Five leads of 16, 14, 10, 6 and 6 mm leave a robot's shoulder casting and must be carried out past the swinging upper arm, to run up its far side. The arm moves between about 45 and 155 mm out from the casting's face, but it never comes to the spot chosen here.

Take a corner point on that face as datum. The casting has two M6 threads, 28 and 56 mm along from it, offset 6 mm to one side of the line and 2 mm to the other. The leads' clamp is held by one M6 screw, 172 mm out from the face, and sits on the side away from those threads. Moving leads pull with up to 50 N, sideways. It is a welding hall, with spatter and dust. 100 pieces a year.

The leads need one firm point well out from the casting, at a spot where nothing sweeps past. A plain angle does that. It is laser-cut from 5 mm S235, 40 mm wide, and bent once with a 5 mm inside radius.

The foot is 68 mm long and has two 6.6 mm holes over the casting's threads. The leg stands 186 mm out and ends 14 mm beyond the clamp's screw. That screw goes into an M6 thread cut through the sheet, so no nut has to be held behind it. The clamp sits on the outside of the bend, which leaves the foot's screws open to a key.

At 50 N the leg's root sees 50 x 172 = 8.6 N m. The section modulus is 40 x 5² / 6 = 167 mm³, so stress is about 52 MPa, modest for a load that reverses.

It is deburred so that no edge cuts a lead, then powder coated with the M6 thread plugged, since the coat would jam the clamp's screw.

The part in OpenSCAD (millimetres):

```openscad
// Shoulder guide.

$fn = 96;
eps = 0.01;

clearance = 6.6;  // M6
thread = 6;       // M6

// width, sheet and bend of the brackets that lead the harness across the upper arm's plane where the arm never comes
width = 40;
sheet = 5;
bend = 5;
guide_end = -236;
j2_seat = -50;
shoulder_foot = 68;  // its foot along x
shoulder_guide_bolts = [[28, 6], [56, -2]];

leg = j2_seat - guide_end;
shoulder_clamp = leg - 14;  // height of the clamp's screw on the leg

// The region inside a face of the bent sheet, with its corner rounded about the bend's centre.
module bend_side(inset, foot, top) {
    hull() {
        translate([sheet + bend, sheet + bend])
            circle(r = bend + sheet - inset);
        polygon([[foot, inset], [foot, top], [inset, top]]);
    }
}

// Sheet bent square: its foot lies along x, and its leg stands up along z.
module channel(foot, leg) {
    rotate([90, 0, 0])
        linear_extrude(height = width, center = true)
            difference() {
                bend_side(0, foot, leg);
                bend_side(sheet, foot + 1, leg + 1);
            }
}

// An angle, from its corner: its foot lies along x on the casting, and its leg stands up along z.
module harness_guide(foot, leg, bolts, clamp) {
    difference() {
        channel(foot, leg);

        // The clearance holes of the foot
        for (p = bolts)
            translate([p[0], p[1], -eps])
                cylinder(d = clearance, h = sheet + 2 * eps);

        // The tapped hole of the clamp, through the leg
        translate([-eps, 0, clamp])
            rotate([0, 90, 0])
                cylinder(d = thread, h = sheet + 2 * eps);
    }
}

harness_guide(shoulder_foot, leg, shoulder_guide_bolts, shoulder_clamp);
```
